- Holds the upper left flare of a cart's column shell to a steel spine, carries a radio module, and keeps shell and ring cover in line.
- Datum: heights from the floor, x from the centre plane, depth ahead of the shell's rear edge plane.
- Shell: 3 mm wall, top edge at 791.7. Half width at its rear edge: 106 at 710, 131 at 745, 163 at 776.
- Ring cover above: lower edge at 793.2, inside radius 289 about an upright axis 228 mm behind the plane.
- Spine: a 3 mm ear with an upright slot, 4.5 mm wide, at x 87, height 731, its front face 24 mm ahead and leaning 1.5° forward with the spine. Access from behind.
- Radio: 24 x 30 x 8 mm, 8 g, two holes 20 mm apart, one above the other. Its centre is at x 105, height 768, its front face 28 mm ahead. It looks forward and needs 15 mm to any metal part but its own small screws and inserts.
- Indoor use; 100 pieces a year.

The radio decides the material: it must look out through plastic, so nothing round it may be metal but its small screws and inserts. PA12, printed in powder, also follows the flare without a tool.

A 2.5 mm skin is bonded inside the shell from 720 mm up to its top edge. A 12 by 14 mm block reaches the spine's ear and takes an M4 insert; the screw comes from behind through the slot, so the shell's height can be set first.

Two 8 mm bosses stand on the skin and end 28 mm ahead of the plane, where the radio's face belongs. M3 inserts in their 4 mm holes hold it from behind.

Along the top runs a curved tongue, 2.2 mm thick, at 288.5 mm radius. It rises 9 mm, bridges the 1.5 mm seam and stands about 0.5 mm inside the ring cover. Its tip is bevelled, so the cover slides over it from above.

CAD program (CadQuery, mm):

```python
"""Left upper frame. z is the height from the floor, and x runs to the cart's left from its centre plane. The front faces -y, and the shell's rear edge plane lies at y = -248."""

import math
import cadquery as cq

WALL = 3  # formed ABS
COLUMN_Z = 400  # joint of shoulder and column
GLUE = 0.15  # bond line
LEAN = 1.5
FRONT_Y, SPLIT_Y = -301, -248  # the column's face at its foot; the joint of its front and back
COLUMN = [  # z, radius of the face, half width at the crease, half width at the joint, radius of the crease
    (400, 240, 108, 141, 50), (430, 262, 108, 131, 30), (490, 292, 104, 120, 18), (560, 292, 98, 108, 15), (620, 292, 92, 99, 14),
    (670, 292, 91, 97, 14), (710, 292, 97, 106, 14), (745, 292, 116, 131, 18), (776, 292, 139, 163, 40), (793, 292, 150, 182, 90)]
PAST = 4  # the shells' bodies run on past their trimmed edges
TOP_SEAM = 1.5  # under the ring; it takes up the scatter of trim and weldment
FRAME_X, FRAME_T, FRAME_BLOCK, FRAME_ENDS = 87, 2.5, (12, 14), (570, 720)  # the frames in the column's wings
RING_Y = -20
RING_R = 292
RING_SEAM = 793
PLATE_Z = 100
PLATE_T = 5
POST_H = 140
DECK_T = 5
THICK = 6
SPINE_Y = -269.5
TUBE = (40, 20, 2)
FRAME_SCREW = (FRAME_X, 475)
RADIO_AT = (105, -276, 768)
RADIO_HOLES = 20
PLATE_TOP = PLATE_Z + PLATE_T
DECK_Z = PLATE_TOP + POST_H
DECK_TOP = DECK_Z + DECK_T
SPINE_Z = DECK_TOP + THICK
COLUMN_TOP = RING_SEAM + 0.2 - TOP_SEAM
TUBE_BACK = TUBE[1] / 2


def face_y(z):
    return FRONT_Y - (z - COLUMN_Z) * math.tan(math.radians(LEAN))


def smooth(rows, step):
    """Rows at even heights, on curves through the given ones that never overshoot them."""
    rates = [[(v - u) / (b[0] - a[0]) for u, v in zip(a, b)] for a, b in zip(rows, rows[1:])]
    slopes = [rates[0], *([2 * p * q / (p + q) if p * q > 0 else 0 for p, q in zip(a, b)] for a, b in zip(rates, rates[1:])), rates[-1]]
    count, out = round((rows[-1][0] - rows[0][0]) / step), []
    for i in range(count + 1):
        z = rows[0][0] + (rows[-1][0] - rows[0][0]) * i / count
        k = min(sum(r[0] <= z for r in rows), len(rows) - 1) - 1
        h = rows[k + 1][0] - rows[k][0]
        t = (z - rows[k][0]) / h
        out.append([(1 + 2 * t) * (1 - t) ** 2 * a + t * (1 - t) ** 2 * h * p + t * t * (3 - 2 * t) * b + t * t * (t - 1) * h * q
                    for a, b, p, q in zip(rows[k], rows[k + 1], slopes[k], slopes[k + 1])])
    return out


def run_on(rows):
    """The rows with the first and last moved straight on, so that a body runs out past its shell's ends."""
    def on(end, near):
        return [e + (e - n) * PAST / abs(end[0] - near[0]) for e, n in zip(end, near)]
    return [on(rows[0], rows[1]), *rows[1:-1], on(rows[-1], rows[-2])]


def left_of(a, b):
    way = (b - a).normalized()
    return cq.Vector(-way.y, way.x)


def inner_side(sides, heights, k, wall):
    """The k-th of a stack of lines, moved to its left so far that the wall is true on a slope."""
    below, above = max(k - 1, 0), min(k + 1, len(sides) - 1)
    inward = left_of(*sides[k])
    slopes = [inward.dot(a - b) / (heights[above] - heights[below]) for a, b in zip(sides[above], sides[below])]
    return [p + inward * (wall * math.hypot(1, slope)) for p, slope in zip(sides[k], slopes)]


def at_y(a, b, y):
    return a + (b - a) * ((y - a.y) / (b.y - a.y))


def column_body(wall=0):
    """The column's front; with a wall the room in it."""
    rows = run_on(smooth(COLUMN, 14))
    heights = [row[0] for row in rows]
    sides = [(cq.Vector(crease, face_y(z) + r - math.sqrt(r * r - crease**2)), cq.Vector(joint, SPLIT_Y)) for z, r, crease, joint, _ in rows]
    sections = []
    for k, (z, r, _, _, rounding) in enumerate(rows):
        a, b = inner_side(sides, heights, k, wall)
        centre, way = cq.Vector(0, face_y(z) + r), (b - a).normalized()
        along = (centre - a).dot(way)
        crease = a + way * (along - math.sqrt(along**2 - (centre - a).Length ** 2 + (r - wall) ** 2))
        end = at_y(a, b, SPLIT_Y + PAST)
        outline = (
            cq.Workplane("XY", origin=(0, 0, z))
            .moveTo(-crease.x, crease.y)
            .threePointArc((0, face_y(z) + wall), (crease.x, crease.y))
            .lineTo(end.x, end.y)
            .lineTo(-end.x, end.y)
            .close()
            .val()
        )
        face = cq.Face.makeFromWires(outline)
        creases = [v for v in face.Vertices() if v.Y < SPLIT_Y]
        sections.append(face.fillet2D(rounding - wall, creases).outerWire())
    return cq.Workplane(obj=cq.Solid.makeLoft(sections))


FRAME_EDGE = FRAME_X - FRAME_BLOCK[0] / 2


def make_left_upper_frame():
    """Bonded in the column's flare and screwed to the spine; it carries a radio, and its tongue stands inside the ring's cover"""
    low, knee, edge, top = FRAME_ENDS[1], FRAME_ENDS[1] + 22, RADIO_AT[0] - 5, COLUMN_TOP + 0.2
    radio_holes = [(0, -RADIO_HOLES / 2), (0, RADIO_HOLES / 2)]
    bosses = cq.Workplane("XZ", origin=RADIO_AT).pushPoints(radio_holes).circle(8 / 2).extrude(30)
    pilots = cq.Workplane("XZ", origin=RADIO_AT).pushPoints(radio_holes).circle(4 / 2).extrude(6)

    # square to the spine, on the back of its tube
    seat = (
        cq.Workplane("XZ", origin=(0, SPINE_Y, SPINE_Z))
        .transformed(rotate=(LEAN, 0, 0))
        .transformed(offset=(FRAME_SCREW[0], FRAME_SCREW[1], -TUBE_BACK))
    )
    block = seat.rect(*FRAME_BLOCK).extrude(40)
    screw_hole = seat.circle(5 / 2).extrude(10)

    skin = (
        cq.Workplane("XZ", origin=(0, SPLIT_Y, 0))
        .polyline([(FRAME_EDGE, low), (RING_R, low), (RING_R, top), (edge, top), (edge, knee), (FRAME_EDGE, knee)])
        .close()
        .extrude(100)
        .cut(column_body(WALL + GLUE + FRAME_T))
        .union(block)
        .union(bosses)
        .intersect(column_body(WALL + GLUE))
        .cut(screw_hole)
    )

    tongue_r = RING_R - WALL - 0.5
    wing = cq.Workplane("XZ", origin=(edge, SPLIT_Y, low)).rect(RING_R, 100, centered=False).extrude(100)
    tongue = (
        cq.Workplane("XZ", origin=(tongue_r, RING_Y, top))
        .polyline([(-8, 0), (0, 0), (0, 6), (-0.8, 9), (-2.2, 9), (-2.2, FRAME_T), (-8, FRAME_T)])
        .close()
        .revolve(360, (-tongue_r, 0, 0), (-tongue_r, 1, 0))
        .intersect(wing)
    )
    return tongue.union(skin).cut(pilots)


result = make_left_upper_frame()
```
